Carry a ring of fourteen magnets on a motor shaft. The magnets' rear face is zero, positive forward.

The ring has a 31.04 mm bore, is 38 mm long and gets bonded on; it must stop at a definite place. Its outside is 36 mm, in a stator of 37 mm bore. Each magnet is up to 6.8 mm wide and sends about 1 T of flux inward, which has to return to its neighbours through this part.

The shaft is 8.98 mm between a circlip at −1 mm and a shoulder at 11 mm. A key 3 mm wide and 10 mm long stands 1.2 mm out of it. Further forward the shaft is 9.9 mm.

Peak torque is 3.2 N m, in a dry, closed motor. The part must slide on by hand. Weight matters. We need 400 a year.

Half of each magnet's flux passes through the rim to either side. With a 2 mm rim that is 3.4 mm × 1 T / 2 mm = 1.7 T, about as much as low-carbon steel carries freely, so the rim goes no thinner. That also rules out aluminium or stainless 316. Free-cutting steel turns quickly, and nickel plating is enough in a dry motor.

Only the rear 12 mm is a solid web with the 9 mm bore, filling the space between circlip and shoulder. Ahead of it the inside opens to 27 mm, and six 6.5 mm holes lighten the web.

A 34 mm lip, 1 mm thick, stops the magnet ring at zero. The magnets' seat and the bore are turned in one chucking to keep the air gap even. The keyway is broached right through. Over the key's 7 mm straight length, peak torque presses with 711 N / (7 × 1.2) = 85 MPa.

The part in CadQuery (millimetres):

```python
"""Rotor core."""

import cadquery as cq

EDGE = 0.3
STACK_L = 38
CORE_D, CORE_ROOM_D, CORE_WEB = 31, 27, 11
CORE_BORE = 9
CORE_EDGE = 0.15
CORE_LIP_D, CORE_LIP_T = 34, 1
CORE_HOLES, CORE_HOLE_D, CORE_PCD = 6, 6.5, 20
KEY_W = 3
KEYWAY_HUB = 1.4

core = (
    cq.Workplane("XZ")
    .polyline([
        (CORE_BORE / 2, -CORE_LIP_T),
        (CORE_LIP_D / 2, -CORE_LIP_T),
        (CORE_LIP_D / 2, 0),
        (CORE_D / 2, 0),
        (CORE_D / 2, STACK_L),
        (CORE_ROOM_D / 2, STACK_L),
        (CORE_ROOM_D / 2, CORE_WEB),
        (CORE_BORE / 2, CORE_WEB),
    ])
    .close()
    .revolve(360, (0, 0, 0), (0, 1, 0))
    .faces(">Z").edges().chamfer(EDGE)
    .edges("%CIRCLE").edges(cq.selectors.RadiusNthSelector(0)).chamfer(CORE_EDGE)
)

# Evenly spaced, from half a step past +x.
holes = (
    cq.Workplane("XY", origin=(0, 0, -CORE_LIP_T))
    .polarArray(CORE_PCD / 2, 180 / CORE_HOLES, 360, CORE_HOLES)
    .circle(CORE_HOLE_D / 2)
    .extrude(CORE_WEB + CORE_LIP_T)
)
keyway = cq.Workplane("XY").box(
    CORE_BORE / 2 + KEYWAY_HUB, KEY_W, 2 * STACK_L, centered=(False, True, True)
)

result = core.cut(holes).cut(keyway)
```
